Beside the left knee of a walking aid a rubber fan folds and opens round a hinge. It needs a guard that keeps fingers out. Measure from the hinge axis: x rearward, y up the thigh, z away from the leg.

1. Clear the fan: radius 76.5, z 11.5 to 41.5. It is a sector, open to the front: it and the walls at its ends reach forward only to x -41. Far into the bend it slides on a tape, 20 x 0.25, stuck inside the guard.
2. Clear the hinge pin's end at z 45.4.
3. The shank's arm, top at z 10.5, sweeps from -112° to 12° and can flex outward. From radius 85 outward the shank stands 18 high.
4. A 10 mm air elbow and its 6 mm tube cross the front near x -44, y 35 to 60, z 21 to 32. Only standing parts lie behind.
5. Fix to the thigh fitting with M3 screws from the leg side, at (-28, 91) and (-4, 91) on z 10.5 and at (-29, 2) on z 38.5, in a recess of 8.5 mm bore that opens at z 43.
6. Meet the thigh's spine, 18 high, at y 98. A rib 13 wide rises to z 16 from y 84. Both are centred on x -16.
7. Stay below z 55.

We need 20 a year.

Fingers must stay out while an arm passes underneath, so this is a closed shell with one long cut in its skirt. I print it in PA12, 2 mm thick.

The outside radius is 82 mm. That leaves 3.2 mm between the fan and the tape, which should take the rubber when it bulges. The top is at z 51 for the same reason. A top at 48 would still clear the pin, but the roof's bevel would start too low: the fan's top edge could move out only 2.1 mm before it rubbed on the bare plastic there. At 51 the bare wall beside that edge is 3.4 mm away, so the rubber meets the tape first. The roof's inside, at 49, clears the pin by 3.6 mm. The front is a flat wall at x -44, open only in a notch for the elbow and tube. Along the arm's sweep the skirt ends at z 14.5. The arm can flex 4 mm there.

The shell alone does not keep fingers out: beside the arm more than 14 mm is open between the leg and the skirt, and from 12° up to the thigh fitting at least 12 mm. Behind the leg, which curves away, a hand gets right under the folding rubber, and that can pinch. So I close the guard's whole leg side with thin pleated cloth, from the hinge out to the skirt: behind the arm up to the thigh fitting, and before it to the front wall. Its outer rim turns up to z 10.5, as high as the arm. That leaves 4 mm under the skirt along the sweep, and 1.5 mm elsewhere, where the skirt ends at z 12. A plastic strip in each fold keeps a finger from pushing the cloth up into the rubber. The cloth is glued to the arm and to the thigh fitting; hook-and-loop tape holds it to the outside of the front wall, so that the guard still comes off. With the knee straight, the folds before the arm pack together under that wall. The cloth is a piece of its own and the model below is the shell only, but the knee must not be worn without it. Before the first wear I try its edges with a 5 mm rod through the whole bend: the rod must find no way in.

A neck 36 mm wide runs up the thigh, slopes down to the spine's 18 mm and is slotted over the rib. It holds two of the three threaded inserts. The third sits in an 8 mm pilot that enters the recess and so locates the shell. It flares to 14.8 mm where it meets the roof.

The part in FreeCAD (millimetres):

```python
"""Left fan cover."""

import math
import FreeCAD as App
import Part
from FreeCAD import Vector

KNEE_RANGE = 90
FAN_R0, CELL_PITCH, CELL_ROWS = 21, 17, 3
THIN_WALL = 1.3  # stands -75 kPa without the rows of cells falling in
THICK_WALL = 3.5 * THIN_WALL
FAN_R1 = FAN_R0 + CELL_ROWS * CELL_PITCH + THICK_WALL
LEAD_IN = 0.4
FORK_TOP = 43
ARM_T = 10.5
CUFF_START = 85
THIGH_X = -16
SPINE_H = 18
NECK_W, NECK_END, NECK_H, NECK_RAMP, NECK_SCREW_X, NECK_SCREW_Y = 36, 98, 25, 14, 12, 91
DUCT_ROOF = (13, 16)  # width and height of the rib that shuts the duct in the thigh's neck
COVER_R, COVER_FRONT, COVER_TOP, COVER_WALL = 82, -44, 51, 2  # so high that the fan's top edge clears the bevel and the rubber meets the tape first
BEVEL_W, BEVEL_H, BEVEL_R, COVER_CORNER = 10, 6, 7, 6
SKIRT_Z, NOTCH_Y, NOTCH_Z = ARM_T + 1.5, 30, 33
ARM_ROOM, ARM_SWEEP = 4, (-112, KNEE_RANGE - 78)  # the skirt is cut back where the shank's arm passes under it; pleated cloth closes the leg side beside the arm
BOSS_AT = (-29, 2)
BOSS_D = 8
BOSS_Z = 38.5
INSERT_D, INSERT_L = 4, 6


def polar(r, angle, x=0, y=0):
    return Vector(x + r * math.cos(math.radians(angle)), y + r * math.sin(math.radians(angle)), 0)


def ring_sector(r0, r1, start, end):
    mid = (start + end) / 2
    return Part.Face(Part.Wire([
        Part.Arc(polar(r1, start), polar(r1, mid), polar(r1, end)).toShape(),
        Part.LineSegment(polar(r1, end), polar(r0, end)).toShape(),
        Part.Arc(polar(r0, end), polar(r0, mid), polar(r0, start)).toShape(),
        Part.LineSegment(polar(r0, start), polar(r1, start)).toShape(),
    ]))


def rod(d, z0, z1, at=(0, 0)):
    """A cylinder along Z."""
    return Part.makeCylinder(d / 2, z1 - z0, Vector(*at, z0))


def block(x0, x1, y0, y1, z0, z1):
    return Part.makeBox(x1 - x0, y1 - y0, z1 - z0, Vector(x0, y0, z0))


def turned(*profile):
    """A solid of revolution about Z from (radius, z) corners."""
    points = [Vector(r, 0, z) for r, z in profile]
    face = Part.Face(Part.makePolygon(points + points[:1]))
    return face.revolve(Vector(0, 0, 0), Vector(0, 0, 1), 360)


def corner_arc(before, corner, after, r):
    """The arc that rounds the corner between two straight lines."""
    u = (before - corner).normalize()
    v = (after - corner).normalize()
    middle = (u + v).normalize()
    half = u.getAngle(v) / 2
    reach = r / math.tan(half)
    return Part.Arc(corner + u * reach, corner + middle * (r / math.sin(half) - r), corner + v * reach)


def cover_screws():
    """Each with the height of the face that the cover's insert sits on: two in the neck, one in the thigh fitting's recess."""
    return [*[(THIGH_X + s * NECK_SCREW_X, NECK_SCREW_Y, ARM_T) for s in (-1, 1)], (*BOSS_AT, BOSS_Z)]


def cover_body(wall):
    """The cover's outside, or with a wall the room in it."""
    r, top, front = COVER_R - wall, COVER_TOP - wall, COVER_FRONT + wall
    slope = math.atan2(BEVEL_H, BEVEL_W)
    # Drawn on the -X side, so that the seam goes away with the front
    base = Vector(0, 0, SKIRT_Z)
    foot = Vector(-r, 0, SKIRT_Z)
    shoulder = Vector(-r, 0, COVER_TOP - BEVEL_H - wall * math.tan(math.pi / 4 - slope / 2))
    brow = Vector(-(COVER_R - BEVEL_W - wall * math.tan(slope / 2)), 0, top)
    crown = Vector(0, 0, top)
    low = corner_arc(foot, shoulder, brow, BEVEL_R - wall)
    high = corner_arc(shoulder, brow, crown, BEVEL_R - wall)
    section = Part.Face(Part.Wire([
        Part.LineSegment(base, foot).toShape(),
        Part.LineSegment(foot, low.StartPoint).toShape(),
        low.toShape(),
        Part.LineSegment(low.EndPoint, high.StartPoint).toShape(),
        high.toShape(),
        Part.LineSegment(high.EndPoint, crown).toShape(),
        Part.LineSegment(crown, base).toShape(),
    ]))
    body = section.revolve(Vector(0, 0, 0), Vector(0, 0, 1), 360)
    body = body.cut(block(-COVER_R - 1, front, -COVER_R - 1, COVER_R + 1, 0, COVER_TOP + 1)).removeSplitter()
    rim = [e for e in body.Edges
           if abs(e.CenterOfMass.x - front) < 0.01 and e.CenterOfMass.z > SKIRT_Z + 0.1]
    return body.makeFillet(COVER_CORNER - wall, rim)


def make_left_cover():
    neck = block(THIGH_X - NECK_W / 2, THIGH_X + NECK_W / 2, COVER_R - 12.3, NECK_END - 0.3, ARM_T, NECK_H)
    neck = neck.makeFillet(6, [e for e in neck.Edges
                               if e.CenterOfMass.z > NECK_H - 0.1 and e.BoundBox.YLength > 1])
    # the neck slopes down to the spine
    ramp = Part.Face(Part.makePolygon([
        Vector(-NECK_W, NECK_END - NECK_RAMP, NECK_H),
        Vector(-NECK_W, NECK_END, SPINE_H),
        Vector(-NECK_W, NECK_END, NECK_H),
        Vector(-NECK_W, NECK_END - NECK_RAMP, NECK_H),
    ])).extrude(Vector(2 * NECK_W, 0, 0))
    neck = neck.cut(ramp)
    neck = neck.cut(rod(2 * (COVER_R - COVER_WALL / 2), 0, COVER_TOP))
    cover = neck.fuse(cover_body(0)).removeSplitter()
    cover = cover.cut(cover_body(COVER_WALL))
    # The front is walled against fingers but for a notch at the air tube, with only standing parts behind it
    cover = cover.cut(block(COVER_FRONT - 1, THIGH_X - NECK_W / 2 - 0.5, NOTCH_Y, COVER_R, 0, NOTCH_Z))
    cover = cover.cut(ring_sector(FAN_R1, COVER_R + 1, *ARM_SWEEP).extrude(Vector(0, 0, ARM_T + ARM_ROOM)))
    cover = cover.cut(block(THIGH_X - DUCT_ROOF[0] / 2 - 0.3, THIGH_X + DUCT_ROOF[0] / 2 + 0.3, CUFF_START - 1.5, NECK_END, 0, DUCT_ROOF[1] + 0.5))
    # a pilot that goes into the thigh fitting's recess
    boss = turned((0, BOSS_Z), (BOSS_D / 2 - LEAD_IN, BOSS_Z), (BOSS_D / 2, BOSS_Z + LEAD_IN), (BOSS_D / 2, FORK_TOP + 0.5), (BOSS_D, COVER_TOP - 1), (0, COVER_TOP - 1))
    cover = cover.fuse(boss.translated(Vector(*BOSS_AT, 0))).removeSplitter()
    for *at, z in cover_screws():
        cover = cover.cut(rod(INSERT_D, z, z + INSERT_L + 1.5, at))
    return cover.removeSplitter()


result = make_left_cover()
Part.show(result)
```
